Field teams fill a spraying drone's tank from buckets, and a lift-out strainer in the filler must keep leaves and grit out while 10 litres go in within 20 seconds without welling over. Taking z = 0 at the tops of the six ribs that carry it, which reach from 48.5 to 57 mm from the axis, the neck is 112 mm wide above them and 96 mm below, the cap's gasket comes down to z = 1.8, and the tank's floor is about 80 mm below. A finer filter follows at the pump; the strainer stands in crop chemicals, and 500 a year are wanted.

Ten litres in 20 seconds is 0.5 L/s, and that sizes the holes. The floor has 38 slots, 1.5 mm wide, in 19 rows 4 mm apart, with about 1,750 mm² open. At a flow factor of 0.6 the water needs 0.48 m/s, which takes a head of 12 mm. The basket is 46 mm deep, and it hangs clear of the tank's floor.

Leaves settle on the slots, and two fifths of them can be covered before the basket wells over. Rows 6 mm apart would give 26 slots with about 1,180 mm²: the head would be 25 mm with clean slots, but about 45 mm, the whole depth, with a quarter of them covered.

The air that the water drives out needs a way of its own. The gap of about 0.3 mm round the rim isn't enough, for splashed water can seal that against some 40 mm of head. So the rim has 36 radial slots, 1.5 by 5 mm, between 49.5 and 54.5 mm from the axis. They open about 250 mm², or 210 if six of them come to lie on the ribs. The air comes up to them round the basket: the neck narrows to 96 mm only 24 mm below the ribs' tops, and there 1.6 mm is free all round. A film of water in the rim's slots holds back about 12 mm at most. With two fifths of the floor's slots covered, which takes 32 mm, that makes 44 of the 46 mm.

Slots of 1.5 mm stop leaves and coarse grit; the filter at the pump takes the rest.

PP resists the chemicals and moulds well at a 1.5 mm wall. The side narrows from 95.2 to 91.2 mm, so the basket leaves its mould and drops easily into the 96 mm opening. All slots, those in the floor and those in the rim, open in the mould's own direction and need no slides.

The rim is 111.6 mm across and rests on the ribs. At 1.5 mm thick it stays 0.3 mm below the gasket. The neck is too close round it for a finger to get under, and a plain basket would have nothing else to lift it by. So an upright fin stands on the plain 5 mm strip between the floor's slots, 40 mm long and 30 mm high, to pinch between two fingers. It narrows from 2 mm at its root to 1.5 mm at its top, so that it leaves the mould.

The part in build123d (millimetres):

```python
"""Strainer. z = 0 is the underside of the rim."""

import math
from build123d import *

CUT = Mode.SUBTRACT
NECK_D = 118
NECK_OPENING = 96
NECK_WALL = 3
STRAINER_H, STRAINER_WALL = 46, 1.5
AIR_SLOTS, AIR_SLOTS_R = 36, 52
FIN, FIN_DRAFT = (2, 40, 30), 0.5  # thickness at the root, length, height


def half_section(points, axis="Z"):
    """The face to revolve, through points (radius, place along the axis)."""
    points = [p for p, q in zip(points, points[1:] + points[:1]) if p != q]
    return Face(Wire.make_polygon([(r, 0, h) if axis == "Z" else (h, r, 0) for r, h in points]))


def strainer_slots():
    """Close rows, so that leaves can cover two fifths of them; the plain strip in the middle carries the fin."""
    with BuildSketch() as slots:
        for k in range(-9, 10):
            y = 4 * k
            half = math.sqrt((NECK_OPENING / 2 - 7) ** 2 - y**2)
            with Locations((-half / 2 - 1, y), (half / 2 + 1, y)):
                SlotOverall(half - 3, 1.5)
    return slots.sketch


def rim_slots():
    """They let the tank's air out while water covers the floor."""
    with BuildSketch() as slots:
        with PolarLocations(AIR_SLOTS_R, AIR_SLOTS):
            SlotOverall(5, 1.5)
    return slots.sketch


t, top, foot, rim = STRAINER_WALL, NECK_OPENING / 2 - 0.4, NECK_OPENING / 2 - 2.4, NECK_D / 2 - NECK_WALL - 0.2
with BuildPart() as strainer:
    revolve(half_section([(0, -STRAINER_H), (foot, -STRAINER_H), (top, 0), (rim, 0), (rim, t), (top - t, t), (foot - t, t - STRAINER_H), (0, t - STRAINER_H)]), Axis.Z)
    extrude(Plane.XY.offset(-STRAINER_H) * strainer_slots(), t, mode=CUT)
    extrude(rim_slots(), t, mode=CUT)
    # The fin, to lift the strainer by
    with BuildSketch(Plane.XY.offset(t - STRAINER_H)):
        Rectangle(FIN[0], FIN[1])
    extrude(amount=FIN[2], taper=FIN_DRAFT)

result = strainer.part
```
